Pool owners take the debris bag off their cleaner every few days, with wet hands and no tools. We need the ring that joins the bag's cloth neck to the suction tube, 100,000 a year.

Depths are from the tube's upper end. The tube's bore is 69.2 mm at the top and narrows to 68.4 at a depth of 34. A ledge there steps it in to 66.4, and below that it tapers to 63.5 at 61. At that depth the tube has two oval windows, left and right, 22.6 mm wide and 18.6 high, in a wall about 3.2 mm thick.

The cloth neck has an inside diameter of 66 mm and is sewn on above the tube. Leaves 35 mm across pass through, and the tube's own throat is 57 mm, so don't make a narrower place. The full bag holds 0.5 kg of wet debris.

The tube's windows suggest sprung buttons, and those need a material that bends thousands of times without setting: acetal. The ring, its two arms and their buttons are one moulding, split between the buttons, with one core through the ring.

The ring rests on the tube's ledge, which takes the push of fitting. Below it only the two arms go on, 23 mm wide. Slits carry their roots 19 mm up into the ring, which makes them 58 mm long and soft enough to press by thumb; I estimate 10 N, to be tested. Each oval button stands 2 mm beyond the bore and has a 6 mm ramp at the bottom, so once they are lined up with the windows, the bag clicks in without a finger on them.

Above the tube the ring continues as a 19 mm rim, 66 mm across. It is only about 1.5 mm thick, so that a needle can stitch the cloth through it. The narrowest place, between the arms' tips, is 58 mm.

CAD program (CadQuery, mm):

```python
"""Bag collar. z runs up the tube's axis; the tube's upper end, from which depths are measured, is at z = 253."""

import cadquery as cq

THROAT_D = 57
TUBE_FOOT = 49
TUBE_TOP = 253
SOCKET_Z = 219
TUBE_BORE = [(THROAT_D / 2, TUBE_FOOT), (30, 160), (33.2, SOCKET_Z), (34.2, SOCKET_Z), (34.6, TUBE_TOP)]
LATCH_Z, LATCH_SIZE = 192, (22, 18)
LATCH_ARM_W, LATCH_ROOT, LATCH_SLIT, LATCH_RAMP, LATCH_CATCH = 23, 238, 2, 6, 2  # about 10 N presses a button free
COLLAR_TOP, NECK_R = 272, 33


def turned(outline):
    """Revolves an outline of (radius, z) about the z axis."""
    return cq.Workplane("XZ").polyline(outline).close().revolve(360, (0, 0, 0), (0, 1, 0))


def radius_at(outline, z):
    (r0, z0), (r1, z1) = next(pair for pair in zip(outline, outline[1:]) if pair[0][1] <= z < pair[1][1])
    return r0 + (r1 - r0) * (z - z0) / (z1 - z0)


def solid_of(outline):
    """An outline of (radius, z), closed along the axis."""
    return [(0, outline[0][1]), *outline, (0, outline[-1][1])]


COLLAR_OUTSIDE = [(radius_at(TUBE_BORE, LATCH_Z - 12) - 0.3, LATCH_Z - 12), (32.9, SOCKET_Z), (34, SOCKET_Z), (34, TUBE_TOP), (NECK_R, TUBE_TOP), (NECK_R, COLLAR_TOP)]
COLLAR_BORE = [(COLLAR_OUTSIDE[0][0] - 1.7, LATCH_Z - 12), (31.2, SOCKET_Z), (31.6, COLLAR_TOP)]


def make_bag_collar():
    """Its two sprung buttons ride in on their ramps and latch in the vacuum tube's windows."""
    low, high = LATCH_Z - LATCH_SIZE[1] / 2, LATCH_Z + LATCH_SIZE[1] / 2
    latch_oval = (
        cq.Workplane("XZ")
        .center(0, LATCH_Z)
        .ellipse(LATCH_SIZE[0] / 2, LATCH_SIZE[1] / 2)
        .extrude(45, both=True)
    )
    buttons = turned(
        solid_of([(radius_at(COLLAR_OUTSIDE, low) - 0.3, low - 0.5), *[(radius_at(TUBE_BORE, z) + LATCH_CATCH, z) for z in (low + LATCH_RAMP, high + 1)]])
    ).intersect(latch_oval)

    arm, slit = LATCH_ARM_W / 2, LATCH_ARM_W / 2 + LATCH_SLIT
    side = (
        cq.Workplane("XZ")
        .polyline([(arm, low - 5), (40, low - 5), (40, SOCKET_Z), (slit, SOCKET_Z), (slit, LATCH_ROOT), (arm, LATCH_ROOT)])
        .close()
        .extrude(40, both=True)
    )
    return (
        turned(solid_of(COLLAR_OUTSIDE))
        .union(buttons)
        .cut(turned(solid_of(COLLAR_BORE)))
        .cut(side)
        .cut(side.mirror("YZ"))
    )


result = make_bag_collar()
```
